Front of a controller in a cabinet door, IP54. Origin: centre of the door's 220 x 160 cut-out, in its outer face; z points outward. 300 a year.

- A foam seal on the door, 240 x 180 outside and 5 thick, is squeezed to 3.4.
- Display: view 72 x 40 at (-23, 17); four screws 88 x 65 apart; its board seats at z 0.6. A clear window 80 x 48 x 1 covers it.
- Circuit board: front at z -6; screws at (±96, ±66), the rear case's too, and at (-42, -51), (22, -51), (82, 0), (38, 50).
- Twelve 13 mm keys of one rubber mat at (62, 46), (42, 25), (62, 25), (82, 25), (42, 4), (62, 4), (91, -24), (91, -44), (-66, -35), (-27, -35), (7, -35), (37, -35).
- The mat's locating holes, 3.2: (-46, -33), (-10, -35), (62, -35), (93, 14).
- Optical port at (-86, 33).
- Flame-retardant; live parts behind.

One moulding does the work of a frame, a front plate and twelve posts, so a mould is worth having even for 300 a year. It stays simple: everything draws straight out, and no slides are needed. PC-ABS V0 is tough and flame-retardant.

The shell is 240 x 180, laps the cut-out by 10 mm all round, and presses on the foam with its edge. Its walls are 2.5 mm and drafted by 2 degrees. The field inside the rim is sunk by 0.6 mm, and the back follows it, so that the wall stays even.

Eight bosses reach back to z -6 for the circuit board, and four shorter ones to 0.6 for the display. All are cored for self-tapping screws and drafted by half a degree.

The key holes are 13.6, which leaves each key 0.3 mm all round. Four 3 mm pegs locate the mat. The window lies flush in a pocket 1 mm deep, and the optical port is a recess of the same depth. The recess alone would leave 1.5 mm of opaque PC-ABS, which stops the light, so an opening of 13 x 5 mm goes on through the wall. Round it stays a ledge 2.5 mm wide, on which a clear window of 17.6 x 9.6 x 1 mm with 4 mm corners is glued all round to keep water out. This second window is asked of the designer of the display's, and can be cut from the same sheet.

The model, in CadQuery:

```python
"""Controller bezel."""

from math import radians, tan
import cadquery as cq

BOTH = (-1, 1)
DRAFT = 0.5
CONTROLLER = (240, 180)
BEZEL_FACE = 11
BEZEL_RIM = 0.6
BEZEL_GASKET = 3.4
CONTROLLER_WALL = 2.5
DISPLAY_AT = (-23, 17)
DISPLAY_VIEW = (72, 40)
DISPLAY_HOLES = (88, 65)
DISPLAY_SEAT = 0.6
KEY, KEYS = 13, [(62, 46), (42, 25), (62, 25), (82, 25), (42, 4), (62, 4), (91, -24), (91, -44), (-66, -35), (-27, -35), (7, -35), (37, -35)]
OPTICAL_PORT = (-86, 33)
KEYPAD_PEGS = [(-46, -33), (-10, -35), (62, -35), (93, 14)]
CONTROLLER_BOARD_FACE = -6
CASE_SCREWS, BOARD_SCREWS = [(x * 96, y * 66) for x in BOTH for y in BOTH], [(-42, -51), (22, -51), (82, 0), (38, 50)]


def rounds(diameter, z, places):
    """Cylinders between two heights."""
    return cq.Workplane("XY", origin=(0, 0, z[0])).pushPoints(places).circle(diameter / 2).extrude(z[1] - z[0])


def pad(size, z, radius, at=(0, 0), taper=0):
    """Rectangular pads or pockets, drawn at the first height and tapering toward the second."""
    outline = cq.Sketch().rect(*size).vertices().fillet(radius)
    return cq.Workplane("XY", origin=(*at, z[0])).placeSketch(outline).extrude(z[1] - z[0], taper=taper)


def bosses(diameter, z, places, draft=DRAFT):
    """Moulded bosses or cored holes, of that diameter at the first height and wider at the second."""
    length = abs(z[1] - z[0])
    ends = diameter / 2, diameter / 2 + length * tan(radians(draft))
    cone = cq.Solid.makeCone(*(ends if z[1] > z[0] else ends[::-1]), length)
    return (
        cq.Workplane("XY", origin=(0, 0, min(z)))
        .pushPoints(places)
        .eachpoint(lambda place: cone.moved(place), useLocalCoordinates=True)
    )


def blend_floor(body, near, radius=0.8):
    """Rounds the inside corners between the floor at that point and the walls and bosses on it."""
    return body.faces(cq.selectors.NearestToPointSelector(near)).edges().fillet(radius)


DISPLAY_POSTS = [(DISPLAY_AT[0] + x * DISPLAY_HOLES[0] / 2, DISPLAY_AT[1] + y * DISPLAY_HOLES[1] / 2) for x in BOTH for y in BOTH]
BEZEL_INSIDE = BEZEL_FACE - CONTROLLER_WALL

width, height = CONTROLLER
bezel = pad(CONTROLLER, (BEZEL_GASKET, BEZEL_FACE + BEZEL_RIM), 5, taper=2)
bezel = bezel.faces(">Z").edges().chamfer(1.2)
bezel = bezel.cut(pad((width - 17, height - 17), (BEZEL_FACE + BEZEL_RIM, BEZEL_FACE), 3.5, taper=45))  # sunk field inside the rim
bezel = bezel.cut(pad([side - 2 * CONTROLLER_WALL for side in CONTROLLER], (BEZEL_GASKET, BEZEL_INSIDE + BEZEL_RIM), 2.5, taper=2))
bezel = blend_floor(bezel, (0, 0, BEZEL_INSIDE + BEZEL_RIM))
bezel = bezel.union(pad((width - 14, height - 14), (BEZEL_INSIDE + BEZEL_RIM, BEZEL_INSIDE), 5, taper=45))  # the wall follows the field
bezel = bezel.union(bosses(6.5, (CONTROLLER_BOARD_FACE, BEZEL_INSIDE), CASE_SCREWS + BOARD_SCREWS))
bezel = bezel.union(bosses(4.8, (DISPLAY_SEAT, BEZEL_INSIDE), DISPLAY_POSTS))
bezel = blend_floor(bezel, (0, 0, BEZEL_INSIDE), 0.6)
bezel = bezel.cut(bosses(2.15, (BEZEL_INSIDE, CONTROLLER_BOARD_FACE), CASE_SCREWS + BOARD_SCREWS))
bezel = bezel.cut(bosses(1.65, (BEZEL_INSIDE, DISPLAY_SEAT), DISPLAY_POSTS))
bezel = bezel.union(rounds(3, (BEZEL_INSIDE - 2.5, BEZEL_INSIDE), KEYPAD_PEGS))
bezel = bezel.cut(pad(DISPLAY_VIEW, (BEZEL_INSIDE, BEZEL_FACE), 1, DISPLAY_AT))
bezel = bezel.cut(pad([s + 8.4 for s in DISPLAY_VIEW], (BEZEL_FACE - 1, BEZEL_FACE), 2, DISPLAY_AT))
bezel = bezel.cut(rounds(KEY + 0.6, (BEZEL_INSIDE, BEZEL_FACE), KEYS))
bezel = bezel.cut(pad((13, 5), (BEZEL_INSIDE, BEZEL_FACE), 1.5, OPTICAL_PORT))  # lets the port's light through
bezel = bezel.cut(pad((18, 10), (BEZEL_FACE - 1, BEZEL_FACE), 4, OPTICAL_PORT))  # seats its window

result = bezel
```
